Two of these parts hold the plastic cover of a robot's drive to the bracket that carries the drive. The datum is the corner where the bracket's rear face meets the inside of the cover's wall.

- Bracket: flat face with two M5 threads, 14 from the corner and 12 apart in height.
- Cover: 3 mm wall at 93° to that face, with two Ø5.5 holes, 22 from the face and 25 apart in height. M5 × 8 screws come in from outside, and nobody can hold a nut inside.
- Both pairs of holes are centred 19.5 above the point where the cover's straight wall starts to curve; the straight part is 57 high.
- The cover's wall also leans 3° outward toward the top, and the corner and both pairs of holes lean with it. The reducer's flange has an upright edge, which begins 25 from the corner at the holes' mid-height.
- Load: half of a 0.9 kg cover that overhangs, about 1 Nm.
- Damp halls; 900 a year.

An angle of 5 mm steel sheet does this with one laser cut and one bend, zinc plated against the damp. The load is small: 1 Nm over holes 12 apart is about 83 N on a foot screw. The thickness comes from the thread instead. The cover's screws need a fixed nut, and 5 mm takes an M5 thread directly. An M5 × 8 screw passes the 3 mm wall and just fills it.

The bend is 93°, so that the leg lies flat on the flared wall. With an outer bend radius of 10, the foot is flat from 9.5 onward. An M5 cap head at 14 starts at 9.75 and so sits flat. The foot ends at 23, which is 2 short of the reducer at mid-height. The part leans 3° with the wall, which takes 19.5 × tan 3° = 1 off at the foot's lower end, so the smallest gap is about 1 and the foot still clears.

A height of 39 keeps the leg on the straight part of the wall. The holes are drilled in a jig after bending, because the bend's scatter would otherwise shift them.

CAD program (FreeCAD, mm):

```python
"""Pod support."""

import math
import FreeCAD as App
import Part
from FreeCAD import Vector


def sin(angle):
    return math.sin(math.radians(angle))


def cos(angle):
    return math.cos(math.radians(angle))


def tan(angle):
    return math.tan(math.radians(angle))


def turned(point, angle):
    return (point[0] * cos(angle) - point[1] * sin(angle), point[0] * sin(angle) + point[1] * cos(angle))


CLEAR = {3: 3.4, 4: 4.5, 5: 5.5, 6: 6.6, 8: 9}
POD_NECK_FLARE = 3
SUPPORT_T, SUPPORT_BEND_R, SUPPORT_H, SUPPORT_FOOT, SUPPORT_LEG = 5, 5, 39, 23, 30
SUPPORT_FOOT_HOLES = [(-14, -6), (-14, 6)]
SUPPORT_LEG_HOLES = [(22, -12.5), (22, 12.5)]

# The bend turns the foot up into the leg, which leans out by the flare
bend_angle = 90 - POD_NECK_FLARE
outer_r = SUPPORT_BEND_R + SUPPORT_T
bend_x, bend_y = -outer_r * tan(bend_angle / 2), outer_r


def bend_point(radius, angle):
    """Point on the bend, at an angle from its foot end."""
    return Vector(bend_x + radius * sin(angle), bend_y - radius * cos(angle), -SUPPORT_H / 2)


def bend(radius):
    return Part.Arc(*[bend_point(radius, angle) for angle in (0, bend_angle / 2, bend_angle)]).toShape()


foot_outer = Vector(-SUPPORT_FOOT, 0, -SUPPORT_H / 2)
foot_inner = Vector(-SUPPORT_FOOT, SUPPORT_T, -SUPPORT_H / 2)
leg_outer = Vector(*turned((0, SUPPORT_LEG), -POD_NECK_FLARE), -SUPPORT_H / 2)
leg_inner = Vector(*turned((-SUPPORT_T, SUPPORT_LEG), -POD_NECK_FLARE), -SUPPORT_H / 2)

profile = Part.Wire([
    Part.makeLine(foot_outer, bend_point(outer_r, 0)),
    bend(outer_r),
    Part.makeLine(bend_point(outer_r, bend_angle), leg_outer),
    Part.makeLine(leg_outer, leg_inner),
    Part.makeLine(leg_inner, bend_point(SUPPORT_BEND_R, bend_angle)),
    bend(SUPPORT_BEND_R),
    Part.makeLine(bend_point(SUPPORT_BEND_R, 0), foot_inner),
    Part.makeLine(foot_inner, foot_outer),
])
support = Part.Face(profile).extrude(Vector(0, 0, SUPPORT_H))

for x, z in SUPPORT_FOOT_HOLES:
    support = support.cut(Part.makeCylinder(CLEAR[5] / 2, SUPPORT_T + 2, Vector(x, -1, z), Vector(0, 1, 0)))

leg_normal = Vector(*turned((1, 0), -POD_NECK_FLARE), 0)
for y, z in SUPPORT_LEG_HOLES:
    start = Vector(*turned((-SUPPORT_T - 1, y), -POD_NECK_FLARE), z)
    support = support.cut(Part.makeCylinder(5 / 2, SUPPORT_T + 2, start, leg_normal))  # M5

result = support
Part.show(result)
```
